A small circuit board that switches pump and valves hangs upright inside a robot's body, close to hoses at 6 bar, and its holder must also keep a leak from spraying onto it. With the middle of the board's rear face as datum, the board is 100 mm long and 70 mm high, with M3 holes at ±45 and ±30 mm on standoffs that end 8 mm behind it; the plate it hangs from is 79 mm above, with M4 screws coming down 8 mm from the datum toward the service opening and 35 mm to either side. A nut and a screw end also hang 6.2 mm below that plate, 60 mm from the datum toward the robot's nose and 30 mm toward the service opening. Hoses pass behind the board and run on past its rear end. Valves stand in a line 90 mm ahead of the datum, toward the robot's nose, and a filter and its hose stand in the same line, 40 to 150 mm below the datum, while the board must come out sideways through a service opening, where 40 mm are free; 200 a year.

Leaks can come from behind, over the top, from below and from both ends, while the outer side must stay open for the board. A folded sheet gives all these screens in one piece: back, roof, floor and a flange at each end.

I laser-cut it from 1.9 mm aluminium 5052-H32, bend it four times and anodise it against disinfectant. The back is 120 mm long and reaches 5 mm below the board. The roof runs 40 mm out from the back, so it covers the board and takes the two hanging screws. The front flange is as deep as the roof and stands 59 mm from the board's middle, between the board's end and the valves. The rear flange mirrors it, because a jet from the hoses beyond the rear end would otherwise come in there.

The floor is 40 mm deep too, because a jet from the filter or its hose would otherwise pass under the front flange. It runs on under both flanges, 0.5 mm below them: if it ended between them like the roof, it would leave a 3 mm slot at each end, and a jet from the filter could still pass the front one. At the two lower corners the bends are parted by 5 mm cut-outs, which I fill with neutral-cure silicone after anodising.

Both flanges stop 8 mm below the hanging plate, which leaves their bends clear of the roof's and the front flange 1.8 mm under the screw end that hangs there. A 6 mm slot stays open over each flange. The hoses run lower, so a jet through it strikes the roof and can only drip onto the board. Pressed-in M4 nuts in the roof take the screws from above. Pressed-in M3 standoffs in the back let the board be unscrewed from the service side alone.

The board's leads leave over the floor's outer edge, where 8 mm are free. I have that edge rounded so that it doesn't chafe them, and ask the wiring's designer to bring them down there, 36 mm from the datum toward the service opening.

The model, in CadQuery:

```python
"""Board bracket. Its back, roof, floor and two flanges screen the board from behind, from above, from below and from both ends.

The origin is the robot's, on the floor, with z up, the nose toward -y and the service opening toward -x.
The datum, the middle of the board's rear face, lies at (-73, -70, 755).
"""

import cadquery as cq

SHEET = 1.9
PLATE = 3.04
CLINCH = {3: (4.2, 6.3, 1.5), 4: (5.4, 7.9, 2), 5: (6.4, 8.7, 2), 6: (8.7, 11, 4)}  # hole, body, height
DECK_Z = 351
BOARD_INSET = 5
UPRIGHT_LENGTH = 480
FOOT_Z = DECK_Z + PLATE
TOP_Z = FOOT_Z + UPRIGHT_LENGTH
SPRAY_BOARD, SPRAY_X, SPRAY_Y, SPRAY_Z = (100, 70), -65, -70, 755
BOARD_BOLTS, BOARD_ROOF = [(SPRAY_X - 16, SPRAY_Y + y) for y in (-35, 35)], -105


def bent(plane, z, width):
    """The section of a sheet bent to a channel that opens toward -x; the inside radius is one thickness."""
    straight = SPRAY_X - BOARD_ROOF - 2 * SHEET
    web = width - 4 * SHEET
    return (
        cq.Workplane(plane, origin=(SPRAY_X, SPRAY_Y, z))
        .moveTo(BOARD_ROOF - SPRAY_X, width / 2)
        .hLine(straight)
        .tangentArcPoint((2 * SHEET, -2 * SHEET))
        .vLine(-web)
        .tangentArcPoint((-2 * SHEET, -2 * SHEET))
        .hLine(-straight)
        .vLine(SHEET)
        .hLine(straight)
        .tangentArcPoint((SHEET, SHEET))
        .vLine(web)
        .tangentArcPoint((-SHEET, SHEET))
        .hLine(-straight)
        .close()
    )


half, foot = SPRAY_BOARD[0] / 2 + 5, SPRAY_Z - SPRAY_BOARD[1] / 2 - 5
front, rear = SPRAY_Y - half - 4, SPRAY_Y + half + 4
flange_foot, relief = foot + SHEET + 0.5, 5  # the flanges end just above the floor

# back and both flanges
bracket = bent("XY", flange_foot, rear - front + SHEET).extrude(TOP_Z - 8 - flange_foot)

# parts the bends at the lower corners; filled with silicone later
bracket = bracket.cut(
    cq.Workplane("XY", origin=(SPRAY_X, SPRAY_Y, foot)).box(2 * relief, 3 * half, 2 * relief)
)

# roof, back and floor
bracket = bracket.union(bent("XZ", (TOP_Z + foot) / 2, TOP_Z - foot).extrude(half, both=True))

# the floor runs on under both flanges
bracket = bracket.union(
    cq.Workplane("XY", origin=(BOARD_ROOF, SPRAY_Y, foot))
    .box(SPRAY_X - relief - BOARD_ROOF, 2 * half + 10, SHEET, centered=(False, True, False))
)

bolt_holes = (
    cq.Workplane("XY", origin=(0, 0, TOP_Z))
    .pushPoints(BOARD_BOLTS)
    .circle(CLINCH[4][0] / 2)
    .extrude(5, both=True)
)
board_holes = (
    cq.Workplane("YZ", origin=(SPRAY_X, SPRAY_Y, SPRAY_Z))
    .rarray(SPRAY_BOARD[0] - 2 * BOARD_INSET, SPRAY_BOARD[1] - 2 * BOARD_INSET, 2, 2)
    .circle(CLINCH[3][0] / 2)
    .extrude(5, both=True)
)

result = bracket.cut(bolt_holes).cut(board_holes)
```
